- Two ultrasonic range sensors look ahead from the nose of a firefighting robot. This part holds them.
- Sensors: thread M16 × 1.5, head 24 mm across, 60 g each. Their axes are 90 mm apart, level, and pointing straight ahead.
- Seat: the top of a steel grille slat, 40 mm deep and 3 thick, that slopes down forward by 18°. The part stands at its front edge, central on the robot.
- The heads must clear the slat by at least 5 mm.
- Shaking on tracks, spray and mud.
- 30 a year.

The sensors must look level although their seat slopes, so the plate stands upright on the slat and doesn't follow it. Under a 6 mm plate the 18° slope opens a wedge of 2 mm at most, which the weld fills. A bent bracket would need its angle held; this needs only a square in the jig.

The holes are tapped M16 × 1.5, so each sensor screws straight in, with medium thread lock against the shaking. Six millimetres gives four threads, plenty for 60 g.

Their axes lie 19 mm above the foot. With heads of 12 mm radius that leaves 7 mm to the slat. The plate is 124 × 32 mm: 5 mm of steel remains above each hole and 9 beside it. The upper corners are rounded by 10, since they stand exposed on the nose. It is laser-cut in S235, like the slats it is welded to.

The part in build123d (millimetres):

```python
"""Sensor plate. Stands on the lowest slat, and carries the range sensors.

Drawn lying flat: y is up on the robot, z points ahead, and the foot is y = 0.
"""

from math import dist, radians, sin, tan
from build123d import *

SENSORS_X = (-45, 45)
SENSOR_PLATE = (124, 32, 6)
SENSOR_RISE = 19


def outline(*corners):
    """A face from corners (x, y), rounded corners (x, y, radius) and ("via", x, y) for an arc between its neighbours."""
    stops = []
    for before, corner, after in zip((corners[-1], *corners), corners, (*corners[1:], corners[0])):
        if corner[0] == "via" or len(corner) == 2 or not corner[2]:
            stops.append(corner if corner[0] == "via" else corner[:2])
            continue
        here, r = Vector(*corner[:2]), corner[2]
        back, on = ((Vector(*p[:2]) - here).normalized() for p in (before, after))
        half = radians(back.get_angle(on)) / 2
        start, end, crown = here + back * r / tan(half), here + on * r / tan(half), here + (back + on).normalized() * (r / sin(half) - r)
        stops += [(start.X, start.Y), ("via", crown.X, crown.Y), (end.X, end.Y)]
    edges = []
    for before, stop, after in zip((stops[-1], *stops), stops, (*stops[1:], stops[0])):
        if stop[0] == "via":
            edges.append(Edge.make_three_point_arc(before, stop[1:], after))
        elif after[0] != "via" and dist(stop, after) > 1e-6:
            edges.append(Edge.make_line(stop, after))
    face = Face(Wire(edges))
    return face if face.normal_at().Z > 0 else -face


def holes(points, d):
    """Round holes in the sketch at hand."""
    with Locations(*points):
        Circle(d / 2, mode=Mode.SUBTRACT)


width, height, t = SENSOR_PLATE
with BuildPart() as part:
    with BuildSketch():
        add(outline((-width / 2, 0), (width / 2, 0), (width / 2, height, 10), (-width / 2, height, 10)))
        holes([(x, SENSOR_RISE) for x in SENSORS_X], 16)
    extrude(amount=t)

result = part.part
```
